- Lower cutting tool for obround holes in sheet up to 3 mm, stainless included; hits reach 147 kN.
- Opening: 14.6 x 30.5 mm, cutting clearance included. The punch, and so the hole in the sheet, is smaller by that clearance.
- Standard thick turret B size: 47.625 mm diameter, 30.2 mm high. Heights below are from its foot.
- Seat: flat steel outside a 35 mm slug bore.
- Sides: a fixed half-pocket of 47.64 mm and a clamp that presses with about 16 kN.
- Angle: a hardened 6 x 8 mm pin, held in the die and standing 4 mm out at height 15 mm, in line with the hole's long axis.
- The holder's land round the die is at height 27 mm. Sheets slide on from any side.
- Slugs must fall freely.
- Sharpening takes 2 mm off the face in all; shims make up the height.
- 300 a year.

Shearing stainless at this load calls for a hard, wear-resistant edge, so the die is D2 tool steel at 60 HRC. It is turned, its relief is milled, and it is hardened and ground. The opening is wire-cut last, so hardening cannot distort it.

The cutting land is 5 mm deep, which leaves 3 mm after all sharpening. Below it the opening widens by 1 mm a side and frees the slug. At 32.5 mm long, the relief stays inside the 35 mm bore. Its inner corner is rounded to 0.5 mm.

A 50° bevel, 5.5 mm high, runs up to the face with a 2 mm blend. It starts at 24.7 mm on a new die and, once 2 mm is ground off and shimmed up, at 26.7 mm. That is still 0.3 mm below the holder's land, so a sheet meets no upright edge. A bevel 4.5 mm high would start at 27.7 mm after all sharpening, and 0.7 mm of upright side would stand above the land and could catch a sheet.

The key pin seats on the floor of a hole 4 mm deep, which sets how far it stands out. The web left behind the hole is 3.6 mm, the die's thinnest place beside the relief.

The part in OpenSCAD (millimetres):

```openscad
// Die.

$fn = 96;

DIE_D = 47.625;
DIE_H = 30.2;
DIE_BEVEL_ANGLE = 50;
DIE_BEVEL_H = 5.5;  // starts below the holder's land even after all sharpening and shims
DIE_BEVEL_R = 2;
DIE_FACE_D = DIE_D - 2 * DIE_BEVEL_H / tan(DIE_BEVEL_ANGLE);
OPENING_L = 30.5;
OPENING_W = 14.6;
DIE_LAND = 5;  // cutting land and relief a side
DIE_RELIEF = 1;
KEY_D = 6;
KEY_Z = 15;  // the key pin seats on its hole's floor, a light press in the hard steel
KEY_HOLE_DEEP = 4;
EDGE = 0.5;
LEAD = 1;
ROOT_R = 0.5;
EPS = 0.01;

function arc(x, y, r, from, to, steps = 16) =
    [for (i = [0 : steps])
        let (a = from + (to - from) * i / steps)
        [x + r * cos(a), y + r * sin(a)]];

module blank() {
    rotate_extrude($fn = 192)
        polygon(concat(
            [[0, 0], [DIE_D / 2 - LEAD, 0], [DIE_D / 2, LEAD], [DIE_D / 2, DIE_H - DIE_BEVEL_H]],
            arc(DIE_FACE_D / 2 - DIE_BEVEL_R * tan(DIE_BEVEL_ANGLE / 2), DIE_H - DIE_BEVEL_R,
                DIE_BEVEL_R, 90 - DIE_BEVEL_ANGLE, 90),
            [[0, DIE_H]]
        ));
}

// A round cutter from just below z = 0 up to h, its far rim rounded by ROOT_R.
module round_cutter(d, h) {
    rotate_extrude()
        polygon(concat(
            [[0, -EPS], [d / 2, -EPS]],
            arc(d / 2 - ROOT_R, h - ROOT_R, ROOT_R, 0, 90),
            [[0, h]]
        ));
}

// Hull of the children at both end centres of the opening.
module slot() {
    hull()
        for (side = [-1, 1])
            translate([0, side * (OPENING_L - OPENING_W) / 2, 0])
                children();
}

module key_hole() {
    sink_r = KEY_D / 2 + EDGE + EPS;
    round_cutter(KEY_D, KEY_HOLE_DEEP);
    translate([0, 0, -EPS])
        cylinder(h = sink_r, r1 = sink_r, r2 = 0);
}

difference() {
    blank();
    slot()
        translate([0, 0, -2 * EPS])
            cylinder(h = DIE_H + 4 * EPS, d = OPENING_W);
    slot()
        round_cutter(OPENING_W + 2 * DIE_RELIEF, DIE_H - DIE_LAND);
    translate([0, -DIE_D / 2, KEY_Z])
        rotate([-90, 0, 0])
            key_hole();
}
```
